We need about 620,000 of these a year: the sheet that, stacked, forms the stator of a two-phase stepper motor with 1.8 degree steps.

Everything is centred on the shaft. The rotor inside is ground to 21.86 mm and has 50 teeth, with gaps 0.8 mm wide. It turns at up to 805 rpm and may run 0.053 mm off centre. Eight coils, one every 45 degrees with the first facing a flat side, have 40 turns of 0.40 mm wire each. They are wound with a needle through the slots' mouths, over plastic liners about 1 mm thick.

Two end caps grip the stack by its corners in lugs bored to 51.0 mm, and four M3 screws on a 31 mm square pass through. The outside must stay within the caps' 42.3 mm square. The winding may reach 123 °C.

The rotor's error of 0.053 mm sets the bore: 22.0 mm leaves a gap of 0.07 mm a side, so the two can't touch. A die alone won't hold that over a stack, so the bore is honed after bonding.

The sheet is M400-50A, 0.5 mm thick, from a progressive die. Each of the eight poles has six teeth, parted by gaps 0.8 mm wide and 0.6 deep. They stand at 7.0 degrees, against the rotor's 7.2, so they don't all line up at once, which softens the detent.

The poles are 4.2 mm wide. Half of a pole's flux turns each way into the yoke, which therefore needs 2.1 mm; it has 3.0 at the flat sides. The slot mouths are 1.4 mm wide and let the wire and its needle in.

The outside is 42 mm square with its corners on a 50.99 mm circle, a close fit in the lugs. The die can't hold that over a stack either, so the corners are ground after bonding, true to the bore. The die leaves 0.05 mm a side in the bore and on the corners for this. The screw holes are 3.4 mm, since the screws only clamp.

The part in build123d (millimetres):

```python
"""Stator lamination at its finished size: the bore as honed, the corners as ground. The die leaves stock on both."""

import math
from build123d import *

PILOT_PLAY = 0.01
M3_CLEAR = 3.4
NEMA_HOLES = 31.0
SHEET = 0.5
STACK_W, STACK_CORNER_D = 42.0, 51.0
STATOR_BORE = 22.0
POLES, POLE_TEETH, POLE_W = 8, 6, 4.2
YOKE_R, SHOE_R, SLOT_MOUTH = 18.0, 12.3, 1.4
TOOTH_GAP, TOOTH_DEPTH, POLE_TOOTH_ANGLE = 0.8, 0.6, 7.0
SLOT_ANGLE = 180 / POLES


def polar(r, degrees):
    return r * math.cos(math.radians(degrees)), r * math.sin(math.radians(degrees))


CORNER_HOLES = [(x * NEMA_HOLES / 2, y * NEMA_HOLES / 2) for x, y in ((1, 1), (-1, 1), (-1, -1), (1, -1))]


def frame_outline(width, corner_d):
    with BuildSketch() as outline:
        Rectangle(width, width)
        Circle(corner_d / 2, mode=Mode.INTERSECT)
    return outline.sketch


def slot_corners(inset=0.0):
    """The five corners of a winding slot that lies along +X, inset from the iron."""
    c, s = polar(1, SLOT_ANGLE)
    side, yoke, shoe = POLE_W / 2 + inset, YOKE_R - inset, SHOE_R + inset
    near, far = (shoe, (shoe * s - side) / c), (yoke * c + side * s, yoke * s - side * c)
    return [(near[0], -near[1]), (far[0], -far[1]), (yoke / c, 0), far, near]


def stator_bore_outline(stock=0):
    """The bore with the gaps between each pole's teeth."""
    gaps = [360 / POLES * p + POLE_TOOTH_ANGLE * (k - POLE_TEETH / 2) for p in range(POLES) for k in range(1, POLE_TEETH)]
    with BuildSketch() as outline:
        Circle(STATOR_BORE / 2 - stock)
        with Locations(*[Location(polar(STATOR_BORE / 2, a), a) for a in gaps]):
            Rectangle(2 * TOOTH_DEPTH, TOOTH_GAP)
    return outline.sketch


with BuildPart() as lamination:
    with BuildSketch():
        add(frame_outline(STACK_W, STACK_CORNER_D - PILOT_PLAY))
        add(stator_bore_outline(), mode=Mode.SUBTRACT)
        with PolarLocations(0, POLES, SLOT_ANGLE):
            Polygon(*slot_corners(), align=None, mode=Mode.SUBTRACT)
        with PolarLocations(SHOE_R, POLES, SLOT_ANGLE):
            Rectangle(POLE_W, SLOT_MOUTH, mode=Mode.SUBTRACT)
        with Locations(*CORNER_HOLES):
            Circle(M3_CLEAR / 2, mode=Mode.SUBTRACT)
    extrude(amount=SHEET)

result = lamination.part
```
